Behind a plastic door skin we need a flat backing that closes a cabinet's doorway. Coordinates: x from the centre line, z up from the bench, in mm.

The skin is hollow inside from z = 271 to 647 and 192.7 to each side at z = 380, its sides bowed at about 950 radius. Six 3.5 mm screws hold it, at (±110, 639.7), (±184.6, 335.5) and (±177.5, 503.6).

The backing lies 7 in front of the cabinet. It presses a foam frame, 9 wide, round a doorway from x = -124 to 140 and z = 293 to 625, with about 22 N. A 40 N magnet at (173, 479) must grip it. An M3 interlock bolt screws in at (175.4, 400).

Two fixed hinge arms, 2.66 thick with undersides at z = 295 and 465, pass through it between x = -160 and -137. They leave past its left edge as the door opens. The ribbed moving hinge halves fix across its front, just above them. 1,500 per year.

The magnet needs steel, and a doorway that must stay dark needs an opaque sheet. I use a flat blank of 1.21 mm DC01, cut by laser and powder coated. It needs no bend of its own, since the hinge halves' ribs stiffen it and the foam's 22 N is spread along the whole frame.

The outline runs from z = 272.5 to 645.5 and follows the bowed sides, about 1 mm inside the skin. It covers the foam all round.

The hinge arms cross the plate while the door is shut and leave sideways as it opens. A closed hole would trap them, so each gets a slot that runs out through the left edge. It starts at x = -134, 3 mm beyond the arm, and is 5.66 high, which leaves 1.5 mm above and below.

The skin's screws pass through 4 mm holes. The interlock bolt gets a pressed-in M3 nut in a 4.2 mm hole, because the sheet is too thin for a thread that will be adjusted. The magnet's place is left plain.

CAD program (build123d, mm):

```python
"""Door plate."""

import math
from build123d import *

CUT = Mode.SUBTRACT
CORNER = 12
DOOR_LOW = 268
DOOR_HIGH = 650
(DOOR_HALF, DOOR_WAIST, DOOR_R), (SPINE_HALF, SPINE_WAIST, SPINE_R) = (196, 380, 950), (79, 390, 3500)  # bowed edges: half width, where, radius
T = 1.21
THICK = 2.66
GAP = 7
PIVOT = (-176, -44)
HINGE_Z = (295, 465)
LEG = (25.5, 39)


def door_x(z):
    return DOOR_HALF - DOOR_R + math.sqrt(DOOR_R**2 - (z - DOOR_WAIST) ** 2)


def curve(edge, z0, z1, r0=CORNER, r1=CORNER, off=0):
    return [(edge(z0) + off, z0, r0), (edge((z0 + z1) / 2) + off, (z0 + z1) / 2), (edge(z1) + off, z1, r1)]


def hand(points, side):
    return [(side * p[0], *p[1:]) for p in points]


def both(half):
    return half + hand(half, -1)[::-1]


def box(x0, x1, y0, y1, r=0):
    return [(x0, y0, r), (x1, y0, r), (x1, y1, r), (x0, y1, r)]


def outline(points, grow=0):
    """A face through corners (x, y, radius); a point without a radius is the middle of an arc."""
    if sum(p[0] * q[1] - p[1] * q[0] for p, q in zip(points, points[1:] + points[:1])) < 0:
        points = points[:1] + points[:0:-1]
    ring = points + points[:1]
    wire = Wire([Edge.make_line(p[:2], q[:2]) if len(q) == 3 else Edge.make_three_point_arc(p[:2], q, ring[k + 2][:2])
                 for k, (p, q) in enumerate(zip(ring, ring[1:])) if len(p) == 3])
    face = Face(wire.offset_2d(grow, Kind.INTERSECTION) if grow else wire)
    for x, y, r in (p for p in points if len(p) == 3 and p[2]):
        face = face.fillet_2d(r + grow, [face.vertices().sort_by_distance((x, y, 0))[0]])
    return face


def slab(points, z0, z1, plane=Plane.XY, grow=0):
    return Solid.extrude(plane.offset(z0) * outline(points, grow), plane.z_dir * (z1 - z0))


def holes(places, d, long=16):
    return [p * Solid.make_cylinder(d / 2, long, Plane.XY.offset(-long / 2)) for p in places]


DOOR_OUTLINE = both(curve(door_x, DOOR_LOW, DOOR_HIGH))


def sheet(parts, *cuts):
    """One blank: its panels and flanges, less the openings and holes."""
    with BuildPart() as part:
        add(parts)
        for cut in cuts:
            add(cut, mode=CUT)
    return part.part


def clear(*names, d=4.5):
    return holes([p for name in names for p in PLACES[name]], d, 14)


def seats(host):
    """The holes of what is pressed into a piece."""
    return [hole for name, (where, d) in PRESSED_IN.items() if where == host for hole in holes(PLACES[name], d, 8)]


# cut short here: PLACES also needs "Door screw" and "Door nut", the brief's six screws and its interlock bolt, each at the plate's back, y = -7, with its axis along y
P = PLACES = {name: [Pos()] for name in ("Plinth", "Socket panel", "Deck", "Front plate", "Right wall", "Left wall", "Roof", "Back plate", "Slider guide", "Mast", "Camera arm",
                                         "Camera channel", "Door plate", "Tray", "Drawer plate", "Cover", "Reflector", "UV glass", "Glass frame", "Glass pad", "Glass joint",
                                         "Sill rail", "Jamb plate", "Stay", "Stay bracket", "Front bead", "Rear bead", "Floor bead")}
PRESSED_IN = {  # the piece that each is pressed into, and its hole
    "Foot nut": ("Plinth", 8.7), "Plinth nut": ("Plinth", 5.4), "Earth stud": ("Plinth", 4), "Board standoff": ("Socket panel", 4.2), "Inlet nut": ("Socket panel", 4.2),
    "Shelf nut": ("Socket panel", 5.4), "Shelf mount": ("Socket panel", 5.4), "Panel stud": ("Socket panel", 4), "Clip standoff": ("Deck", 7.1), "Deck stud": ("Deck", 4),
    "Front nut": ("Front plate", 5.4), "Wall nut": ("Wall", 5.4), "Switch standoff": ("Right wall", 4.2), "Wall mount": ("Right wall", 5.4), "Roof nut": ("Roof", 5.4),
    "Back nut": ("Back plate", 5.4), "Back mount": ("Back plate", 5.4), "Mast nut": ("Mast", 5.4), "Knob nut": ("Camera arm", 8.7), "Guide stud": ("Camera arm", 6),
    "Door nut": ("Door plate", 4.2), "Stay stud": ("Stay", 4), "Drawer nut": ("Drawer plate", 4.2),
    "Tray nut": ("Tray", 5.4), "Cut-out nut": ("Tray", 4.2), "Tray mount": ("Tray", 5.4), "Reflector standoff": ("Tray", 7.1), "Tray stud": ("Tray", 4)}

slots = [slab(box(-210, PIVOT[0] + LEG[1] + 3, z - 1.5, z + THICK + 1.5, 2), GAP, GAP + T, Plane.XZ) for z in HINGE_Z]

result = sheet(slab(DOOR_OUTLINE, GAP, GAP + T, Plane.XZ, -4.5), slots, clear("Door screw", d=4), seats("Door plate"))
```
